To set the drag on a film roll, the user turns a knob that squeezes a coil spring against a friction plate. Measured outward from that plate, an M10 × 1.5 bolt on the same axis ends at 44.5 mm, and the spring round it, 17 mm outside and 35 mm long when free, has to be shortened to about 20.5 mm, where it pushes with 86 N. The knob turns with the roll and must keep its setting; it is worked by bare fingers, indoors, and 2,000 a year are needed.

The knob is nut, spring seat and handle in one. It is turned from 6061-T6 bar and black anodised; at this number a moulding with a threaded insert would need a tool and a second part.

A recess 18 mm across and 3 mm deep centres the spring. At the tightest setting the bolt reaches 44.5 − 20.5 = 24 mm past the spring's seat, or 27 mm into the knob, so the M10 thread is 27 mm deep. The bolt then runs out of thread, which limits the squeeze. The tapping hole goes 5 mm further, and 10 mm of solid end brings the length to 42 mm.

At 86 N the thread needs about 0.2 × 10 mm × 86 N = 0.17 N m. On the 30 mm diameter that is 11 N at the fingertips. The spring's load on the thread keeps the setting. The rims are chamfered by 1 mm.

The model, in CadQuery:

```python
"""Tension knob."""

import cadquery as cq

KNOB_D, KNOB_L, KNOB_EDGE, KNOB_RECESS, KNOB_THREAD = 30, 42, 1, (18, 3), 27

result = (
    cq.Workplane("XY")
    .circle(KNOB_D / 2)
    .extrude(KNOB_L)
    .edges("%CIRCLE")
    .chamfer(KNOB_EDGE)
    .cut(cq.Workplane("XY").circle(KNOB_RECESS[0] / 2).extrude(KNOB_RECESS[1]))
    .cut(cq.Workplane("XY").circle(5).extrude(KNOB_THREAD))
    .cut(cq.Workplane("XY").circle(4.25).extrude(KNOB_THREAD + 5))
)
```
